A double-acting air cylinder in a welding clamp needs its tube.
- The piston is 23.6 mm long and runs on two rubber cups and a PTFE band made for a 50.8 mm bore. It travels 38.1 mm and must have 1.8 mm more in hand.
- A cap closes each end. Its spigot, 50.7 mm in diameter, enters 6 mm and stops the piston. The spigot's O-ring stands 0.4 mm proud of the bore before it is fitted.
- Four bolts with 7.25 mm shanks, on a 46.8 mm square, run alongside and press the caps onto the tube's ends with 25 kN in all.
- Air at 6 bar, with weld spatter outside.
- 3,000 a year.

The length follows from what lies inside: 23.6 + 38.1 + 1.8 + 2 × 6 = 75.5 mm.

Pressure hardly loads the wall; the bolts do. The outside is 56 mm, which leaves about 1.5 mm to each bolt and a 2.6 mm wall. After the bevels each end face still has about 290 mm², so 25 kN makes 86 MPa, well within 6061-T6. At 6 bar the hoop stress is 0.6 × 25.4 / 2.6 = 6 MPa.

Drawn tube comes close to size, so only the ends are faced and the bore is finished on a lathe. Hard anodising, 25 µm, gives the cups and band a surface that soft aluminium would not.

Each mouth opens by 0.58 mm a side over 1 mm of length. That is more than the O-ring's 0.4 mm, so the ring is led in and not cut.

The model, in CadQuery:

```python
"""Barrel."""

from math import radians, tan
import cadquery as cq

EDGE = 0.3  # broken outer edges
BORE = 50.8
BARREL_D, BARREL_L, BARREL_LEAD = 56, 75.5, 1

inner, outer, ramp = BORE / 2, BARREL_D / 2, BARREL_LEAD * tan(radians(30))

# A section of (radius, z) points, revolved about z.
barrel = (
    cq.Workplane("XZ")
    .polyline([
        (inner + ramp, 0), (outer - EDGE, 0), (outer, EDGE), (outer, BARREL_L - EDGE), (outer - EDGE, BARREL_L),
        (inner + ramp, BARREL_L), (inner, BARREL_L - BARREL_LEAD), (inner, BARREL_LEAD),
    ])
    .close()
    .revolve(360, (0, 0, 0), (0, 1, 0))
)

result = barrel
```
